- End piece of an upright push rod that lifts an incubator's lid; a pedal lever pushes it from below.
- Datum: the rod's axis, at the height where the lever touches at rest.
- Rod: stainless steel, 10 mm, free to turn.
- Lever: zinc-plated steel, 8 mm thick, with a round nose of 12 mm radius. As it lifts, its contact point wanders from 5 mm on one side of the axis to 5.6 mm on the other.
- Stroke: 93 mm. Force: about 55 N.
- A fixed wall stands 15 mm from the axis.
- At full lift a guide bush leaves 39 mm of height.
- No grease, and quiet in a laboratory.
- 300 a year.

The lever's nose slides about 10 mm across this piece at every press, dry. Acetal slides on steel without grease and doesn't clack, and it turns cleanly from bar.

Since the rod can turn, the foot is round and its working face flat, so any position is as good as another. Allowing for the lever's thickness, the contact reaches about 7 mm from the axis. A diameter of 26 mm keeps it well inside the edge and still clears the wall by 2 mm.

The rod presses into a blind hole of 9.8 mm, 0.2 mm under its size, so no pin or glue is needed. The hole is 12 mm deep in a height of 15 mm. That leaves a 3 mm floor between the rod's end and the lever, and the rod's end backs most of the contact path.

The model, in OpenSCAD:

```openscad
// Rod foot.

$fn = 96;

eps = 0.01;

ROD_D = 10;
ROD_FOOT_H = 15;

ROD_FOOT_D = 26;
ROD_SEAT = 12;
ROD_SEAT_D = ROD_D - 0.2;

difference() {
    cylinder(d = ROD_FOOT_D, h = ROD_FOOT_H);
    translate([0, 0, ROD_FOOT_H - ROD_SEAT])
        cylinder(d = ROD_SEAT_D, h = ROD_SEAT + eps);
}
```
